Above a crowded tank lid we need a support for the electrical connector and the pressure switch. Datum: tank centre, top face of the lid; x away from the wall.

- Lid studs, M4: (-57.5, 26), (-57.5, 70), (57.5, 84), (57.5, 96).
- Connector: M4 on 82 x 40 mm round (6, 40), about 82 mm up; an M25 gland passes its floor at (-10, 40).
- Pressure switch: upright face at x 75; M4 at y 25, z -70 and y 56, z -26.
- Filler: (12, 92), 35 mm across, 78 high, opened from above.
- Float switch: (-19, 92), 26 x 46 mm, lifts straight out.
- Tank rim: reaches x 64.5 and drops straight down.
- Motor fittings: reach y 13.
- Outlet block: (39, 60), 25 x 40 mm, 44 high; its elbow reaches x 69.5.
- Lid screws: (-58, 109.5) and (58, 109.5), heads 7.6 mm across, turned from above.

Plugging in presses the connector down with 200 N; a knock on the switch may reach 100 N. Coolant splashes. 1,500 a year.

One bent strip can span the lid and reach down its front, so I laser-cut 3 mm galvanised DX51D and bend it, all at one radius. The connector's two holes at x -35 start only 2.75 mm from the back bend, which would draw them oval if they were cut in the flat sheet. So the laser leaves these two out, and they are drilled 4.5 mm from above after bending, through a jig pinned in the connector's other two holes, which keeps the 82 mm between them true. That makes 3,000 drilled holes a year.

The roof lies 82.4 mm above the lid, from x -46 to 75, and starts at y 15 to clear the motor's fittings. Over filler and float switch it is cut open to the end, 94.5 mm wide, so both can be reached and the float switch lifts out.

The back foot turns outward and the front foot inward, each onto two studs. Beside the front foot the sheet runs on downward as a tongue, 57 mm wide, for the pressure switch. Its inner face is 7.5 mm outside the tank rim, which leaves room for the nuts while the tank drops. The switch's M4 x 14 screws reach past the nuts and clear the rim by only 0.5 mm, so the tongue may lean outward but not inward.

Round-ended reliefs, 6 mm wide, part the front foot from the sheet beside it, so the foot bends without tearing. They are also the weak spot: I estimate 240 MPa there under a 100 N knock, so that needs a test.

CAD program (CadQuery, mm):

```python
"""Bridge. x and y start at the tank's centre, z at the tank's underside, 254.6 mm below the lid's top face."""

import cadquery as cq

M4_CLEAR = 4.5
TANK_H = 250
GASKET_T = 2
GASKET_SQUEEZE = 0.4
LID_T = 3
LID_Z = TANK_H + GASKET_T - GASKET_SQUEEZE
LID_TOP = LID_Z + LID_T
BRIDGE_X, BRIDGE_Y, BRIDGE_TOP = (-46, 75), (15, 117), 337
BRIDGE_T = 3
APRON_Z, TONGUE_Z, TONGUE_Y, TONGUE_R = 255, 178, 72, 3
HATCH_X, HATCH_Y, HATCH_R = (-32.5, 62), 67, 5  # the roof is open over filler and level switch
FOOT_X, FOOT_Y, TOE_X, TOE_Y, RELIEF_SLOT_W, FOOT_RELIEF = -63, 100, 52, (78, 102), 6, 10  # back and front foot
FOOT_STUDS, TOE_STUDS = [(-57.5, 26), (-57.5, 70)], [(57.5, 84), (57.5, 96)]
FLOOR_GLAND_X, FLOOR_GLAND_HOLE = -16, 25.5  # from the middle of the socket
SOCKET_AT = (6, 40)
SOCKET_FEET = (82, 40)
SOCKET_SCREWS = [(SOCKET_AT[0] + i * SOCKET_FEET[0] / 2, SOCKET_AT[1] + j * SOCKET_FEET[1] / 2) for i in (-1, 1) for j in (-1, 1)]
SWITCH_Y = 40
SWITCH_Z = 211
SWITCH_EARS = [(-15, -26), (16, 18)]


def bent_strip(outline, bends, y, t):
    """A bent sheet with the section outline (x, z), from y[0] to y[1], with an inside radius of one thickness.

    Each bend is given by its inside and its outside corner.
    """
    strip = cq.Workplane("XZ", origin=(0, y[1], 0)).polyline(outline).close().extrude(y[1] - y[0])
    for corners in bends:
        for (x, z), r in zip(corners, (t, 2 * t)):
            strip = strip.edges(cq.selectors.NearestToPointSelector((x, sum(y) / 2, z))).fillet(r)
    return strip


half, (y0, y1), notch = BRIDGE_T / 2, BRIDGE_Y, LID_TOP + FOOT_RELIEF
back, front, top, foot = BRIDGE_X[0] + half, BRIDGE_X[1] - half, BRIDGE_TOP - half, LID_TOP + half

foot_bend = ((back - half, foot + half), (back + half, foot - half))
back_bend = ((back + half, top - half), (back - half, top + half))
front_bend = ((front - half, top - half), (front + half, top + half))
toe_bend = ((front - half, foot + half), (front + half, foot - half))

bridge = bent_strip(
    [
        (FOOT_X, foot - half), foot_bend[1], back_bend[0], front_bend[0], (front - half, TONGUE_Z),
        (front + half, TONGUE_Z), front_bend[1], back_bend[1], foot_bend[0], (FOOT_X, foot + half),
    ],
    [foot_bend, back_bend, front_bend],
    BRIDGE_Y,
    BRIDGE_T,
)
toe = bent_strip(
    [(front + half, notch), toe_bend[1], (TOE_X, foot - half), (TOE_X, foot + half), toe_bend[0], (front - half, notch)],
    [toe_bend],
    TOE_Y,
    BRIDGE_T,
)

bridge = (
    bridge
    .cut(cq.Workplane(origin=(front, TONGUE_Y, 0)).box(40, y1, APRON_Z, centered=(True, False, False)))
    .cut(cq.Workplane(origin=(back, FOOT_Y, 0)).box(40, y1, notch, centered=(True, False, False)))
)
bridge = bridge.edges("|X").edges("<Z").fillet(TONGUE_R)

# room for the front foot, with a relief at each side
relief = cq.Workplane("YZ", origin=(front, sum(TOE_Y) / 2, notch - FOOT_RELIEF))
bridge = (
    bridge
    .cut(relief.rect(TOE_Y[1] - TOE_Y[0], FOOT_RELIEF + BRIDGE_T).extrude(half, both=True))
    .cut(
        relief.rarray(TOE_Y[1] - TOE_Y[0] + RELIEF_SLOT_W, 1, 2, 1)
        .slot2D(2 * FOOT_RELIEF, RELIEF_SLOT_W, 90)
        .extrude(half, both=True)
    )
    .union(toe)
)

hatch = (
    cq.Workplane(origin=(sum(HATCH_X) / 2, y1, top))
    .box(HATCH_X[1] - HATCH_X[0], 2 * (y1 - HATCH_Y), 2 * BRIDGE_T)
    .edges("|Z")
    .fillet(HATCH_R)
)
floor_gland = (
    cq.Workplane(origin=(SOCKET_AT[0] + FLOOR_GLAND_X, SOCKET_AT[1], top))
    .circle(FLOOR_GLAND_HOLE / 2)
    .extrude(BRIDGE_T, both=True)
)
studs = (
    cq.Workplane(origin=(0, 0, foot))
    .pushPoints(FOOT_STUDS + TOE_STUDS)
    .circle(M4_CLEAR / 2)
    .extrude(BRIDGE_T, both=True)
)
# the two at x -35 lie too near the back bend for the laser: drill them after bending
socket_screws = (
    cq.Workplane(origin=(0, 0, top))
    .pushPoints(SOCKET_SCREWS)
    .circle(M4_CLEAR / 2)
    .extrude(BRIDGE_T, both=True)
)
switch_ears = (
    cq.Workplane("YZ", origin=(front, SWITCH_Y, SWITCH_Z))
    .pushPoints(SWITCH_EARS)
    .circle(M4_CLEAR / 2)
    .extrude(BRIDGE_T, both=True)
)
bridge = bridge.cut(hatch).cut(floor_gland).cut(studs).cut(socket_screws).cut(switch_ears)

result = bridge
```
